In a prize crane, won boxes fall down a shaft into a bin, and the player takes them out under a hanging flap. Your part stops an arm from going up the shaft while the flap is lifted.

Take x from the inside of the bin's steel rear wall and z from the flap's hinge rod, which lies at x 192. The bin is 160 mm wide. The flap is 170 mm long and swings up to about 6° short of level. Where x is 35, its upper face is then 13 mm below the rod. Prizes drop from a chute whose rear wall ends at x 35. Across the shaft, a shield's nearest edge is at x 188.5.

Boxes are cubes of up to 85 mm and 500 g, arriving in any attitude from half a metre up. They must not lodge. We build 300 a year, for indoor use.

The flap's end stays about 22 mm short of the rear wall, so something has to come out from the wall to meet it. A cube measures 147 mm across its corners, which lets the part project 188.5 − 147 = 41 mm at most.

I bring the lower edge out to x 35, right under the chute's rear wall, so that it doesn't stand in the path of a straight fall. That leaves 153 mm. The edge sits 13 mm below the rod, where the lifted flap comes up against it.

A level shelf would catch boxes, so the face slopes at 60° and they slide off. It is 1.21 mm DC01 sheet, laser-cut with one fold. The 22 mm upstand lies flat on the bin's wall and is welded there. At 154 mm wide, the part drops between the side walls with 3 mm to spare at each end.

CAD program (CadQuery, mm):

```python
"""Baffle. x = 0 is the inside of the bin's rear wall; z = 0 is the lower edge, 13 mm below the flap's hinge rod."""

from math import cos, radians, sin, tan
import cadquery as cq

GA18 = 1.21
BEND_R = 1.5
BIN_Y = (-214, -54)
BAFFLE_REACH = 34
BAFFLE_SLOPE = 60

slope = radians(BAFFLE_SLOPE)
rise = BAFFLE_REACH * tan(slope)
mid_y = sum(BIN_Y) / 2

# corners of the bend, before rounding
outer = (0, rise)
inner = (GA18, rise + GA18 * tan(radians(90 - BAFFLE_SLOPE) / 2))

result = (
    cq.Workplane("XZ", origin=(0, BIN_Y[1] - 3, 0))
    .polyline([
        (0, rise + 22),
        outer,
        (BAFFLE_REACH, 0),
        (BAFFLE_REACH + GA18 * sin(slope), GA18 * cos(slope)),
        inner,
        (GA18, rise + 22),
    ])
    .close()
    .extrude(BIN_Y[1] - BIN_Y[0] - 6)
    .edges("|Y")
    .edges(cq.selectors.NearestToPointSelector((outer[0], mid_y, outer[1])))
    .fillet(BEND_R + GA18)
    .edges("|Y")
    .edges(cq.selectors.NearestToPointSelector((inner[0], mid_y, inner[1])))
    .fillet(BEND_R)
)
```
